The deck of a child's gait trainer closes the base behind a 30 mm high cross tube, between side rails 564 mm apart, and carries the pedal drive and control box. With x rearward from the tube's rear face, y from the centreline and the top flush with the tube's, the drive takes M6 screws at x 46 and 94, y ±56, and its 60 mm motor hangs through at x 40, y 0; the box covers x 55 to 237, y −133 to −279, and takes M5 screws at x 66 and 226, y −149, −218 and −263, all driven from above with no hand beneath. A jam twists the drive with 40 Nm, which two ribs welded underneath at y ±41 pass to the front and rear edges; the deck itself may reach no more than 35 mm below its top, mass counts, and 250 are needed a year.

The deck must be flat on top, stiff at its front and rear edges, and light. I laser cut it from 3 mm S235 and fold both edges down 32 mm, inside the 35 mm allowed. The front flange lies against the cross tube for welding, and the rear one gives the ribs a second support. At 246 mm long, the deck ends 9 mm behind the box.

A notch 76 mm deep and 66 mm wide, open to the front, leaves the motor 3 mm at each side and 6 mm behind. Its inner corners have a 12 mm radius. Under the box, where only the screws near its edge need metal, a window of 124 × 104 mm saves mass.

Nobody can hold a nut underneath, so the holes take pressed-in clinch nuts: four of 8.7 mm for M6 and six of 6.4 mm for M5.

The model, in CadQuery:

```python
"""Deck. The top lies at z = 0 and the cross tube's rear face at x = 10, so each x here is 10 mm more than in the brief."""

import cadquery as cq

HEAVY = 8
SHEET = 3
CLINCH_HOLE = {4: 5.4, 5: 6.4, 6: 8.7}
BASE_W = 580
INNER_W = BASE_W - 2 * HEAVY
DECK_X, DECK_H = (10, 256), 32
DECK_NOTCH = (76, 66)  # room for the motor
DECK_WINDOW = (124, 104)  # lightens the deck under the control box
CRANK_AXIS = (80, 297)
STAND_SCREW = (24, 56)
BOX_AT = (156, -206)
BOX_SCREWS = [(x, y) for x in (-80, 80) for y in (-57, 57)]  # hold the battery strap
TRAY_SCREWS = [(-80, -12), (80, -12)]  # keep the box on the deck while the battery is out

STAND_SCREWS = [(CRANK_AXIS[0] + i * STAND_SCREW[0], j * STAND_SCREW[1]) for j in (-1, 1) for i in (-1, 1)]


def block(width, height, r):
    """A bar along y with its top at z = 0 and its upper edges rounded."""
    return (
        cq.Workplane("XY")
        .box(width, INNER_W, height, centered=(True, True, False))
        .translate((0, 0, -height))
        .edges("|Y and >Z")
        .fillet(r)
    )


middle, half = sum(DECK_X) / 2, (DECK_X[1] - DECK_X[0]) / 2

# folded U, open downwards
deck = (
    block(2 * half, DECK_H, 2 * SHEET)
    .cut(block(2 * (half - SHEET), DECK_H - SHEET, SHEET).translate((0, 0, -SHEET)))
    .translate((middle, 0, 0))
)

notch = (
    cq.Workplane("XY")
    .box(DECK_NOTCH[0] + 20, DECK_NOTCH[1], 3 * DECK_H, centered=(False, True, True))
    .edges("|Z")
    .fillet(12)
    .translate((DECK_X[0] - 20, 0, 0))
)
window = (
    cq.Workplane("XY")
    .box(*DECK_WINDOW, 3 * DECK_H)
    .edges("|Z")
    .fillet(10)
    .translate((*BOX_AT, 0))
)

result = (
    deck.cut(notch)
    .cut(window)
    .faces(">Z")
    .workplane(origin=(0, 0, 0))
    .pushPoints(STAND_SCREWS)
    .hole(CLINCH_HOLE[6])
    .faces(">Z")
    .workplane(origin=(0, 0, 0))
    .pushPoints([(BOX_AT[0] + x, BOX_AT[1] + y) for x, y in BOX_SCREWS + TRAY_SCREWS])
    .hole(CLINCH_HOLE[5])
)
```
